We need the upright spindle that carries and turns the rotor of an acid-resistant vacuum concentrator, 1,000 a year. Heights are from the lower bearing's underside:
- Two bearings, 12 mm bore and 8 mm wide, at 0 and 22 mm. Between their inner rings sits a spacer, 12.1 mm bore, 16 mm outside and 14 mm long.
- Below, a magnet hub with an 8 mm bore, 17.5 mm long. It bears up against the lower bearing's inner ring; its M4 set screw is at −8 mm, and the magnets pull it downward.
- A rubber slinger, 15 mm bore, at 35 mm.
- A cross pin, 4 × 24 mm, at 44 mm. The rotor rests on it.
- The rotor's bore, 15.95 mm, from 39 to 94 mm. Users lift the rotor off and drop it on by hand, often tilted; tops flush.

If only one side is loaded, 307 N acts sideways at 67 mm, at 1,725 rpm. It meets vapour of dilute hydrochloric, acetic and trifluoroacetic acid and ammonia, up to 100 °C.

Bearing and rotor fits leave no room for a coat that wears, so the metal itself must stand the acid. Nickel alloy C-22 does, hydrochloric acid included. The shaft is turned, with all its seats in one chucking.

The bearings press onto 12.01 mm, the upper one against a shoulder; between the seats the shaft is relieved to 11.6 mm. The side load bends it most at the upper bearing: 307 × 41 = 12,600 N mm, over 170 mm³, is 74 MPa, against a yield above 300 MPa.

The rotor sits on 15.9 mm, with 0.05 mm of play. The top 23 mm is only 15.5 mm thick and chamfered, so a tilted rotor still finds its way on. A 4 mm hole takes the cross pin.

The hub's seat is 7.98 mm and ends 0.5 mm above the bearing's underside, so the hub meets the ring and not the step. Its flat is closed at both ends: if the set screw slips, the flat's end still holds the hub against the magnets' pull.

The model, in CadQuery:

```python
"""Shaft, upright along z; the lower bearing's underside, the brief's zero, is at z = 124."""

import cadquery as cq

BOSS_Z = 105
HUB_H = 17.5
HUB_BORE = 8
HUB_SCREW_Z = 9.5
AIR_GAP = 1
COVER_T = 0.5
UPPER_HUB_Z = BOSS_Z + AIR_GAP + COVER_T
FLAT = 3
BEARING_ID = 12
BEARING_W = 8
INNER_SPACER = (12.1, 16, 14)
BEARING_Z = (UPPER_HUB_Z + HUB_H, UPPER_HUB_Z + HUB_H + BEARING_W + INNER_SPACER[2])
SHOULDER_Z = BEARING_Z[1] + BEARING_W
SHAFT_D = 16
SHAFT_TOP = 218
PIN_Z = 168
PIN_D = 4
ROTOR_SEAT_R, SHAFT_NOSE = SHAFT_D / 2 - 0.05, (7.75, 23)  # the seat leaves room for the coat in the rotor's bore; the thinner nose takes a tilted rotor
SHAFT_TIP = [(SHAFT_NOSE[0] - 1.5, SHAFT_TOP), (SHAFT_NOSE[0], SHAFT_TOP - 2.5), (SHAFT_NOSE[0], SHAFT_TOP - SHAFT_NOSE[1]), (ROTOR_SEAT_R, SHAFT_TOP - SHAFT_NOSE[1] - 2)]
SHAFT_RELIEF = [(BEARING_ID / 2 + 0.005, BEARING_Z[1]), (BEARING_ID / 2 - 0.2, BEARING_Z[1] - 1), (BEARING_ID / 2 - 0.2, BEARING_Z[0] + BEARING_W + 3), (BEARING_ID / 2 + 0.005, BEARING_Z[0] + BEARING_W + 2)]
SHAFT_OUTLINE = [*SHAFT_TIP, (ROTOR_SEAT_R, SHOULDER_Z), (BEARING_ID / 2 + 0.005, SHOULDER_Z), *SHAFT_RELIEF,
                 (BEARING_ID / 2 + 0.005, BEARING_Z[0] + 1), (BEARING_ID / 2 - 0.5, BEARING_Z[0] + 0.5), (HUB_BORE / 2 - 0.01, BEARING_Z[0] + 0.5),
                 (HUB_BORE / 2 - 0.01, BOSS_Z + 2.5), (HUB_BORE / 2 - 0.5, BOSS_Z + 2)]


def half_section(outline):
    """Closes a turned outline along its axis."""
    return cq.Workplane("XZ").polyline([(0, outline[0][1]), *outline, (0, outline[-1][1])]).close()


SHAFT_FLAT = (UPPER_HUB_Z + HUB_SCREW_Z, 4.5)  # height and width; its end carries the magnets' pull if the set screw slips

flat = cq.Workplane("XY", origin=(FLAT + 2, 0, SHAFT_FLAT[0])).box(4, 10, SHAFT_FLAT[1])
pin_hole = cq.Workplane("YZ", origin=(0, 0, PIN_Z)).circle(PIN_D / 2).extrude(10, both=True)

shaft = (
    half_section(SHAFT_OUTLINE)
    .revolve(360, (0, 0, 0), (0, 1, 0))
    .cut(flat)
    .cut(pin_hole)
)

result = shaft
```
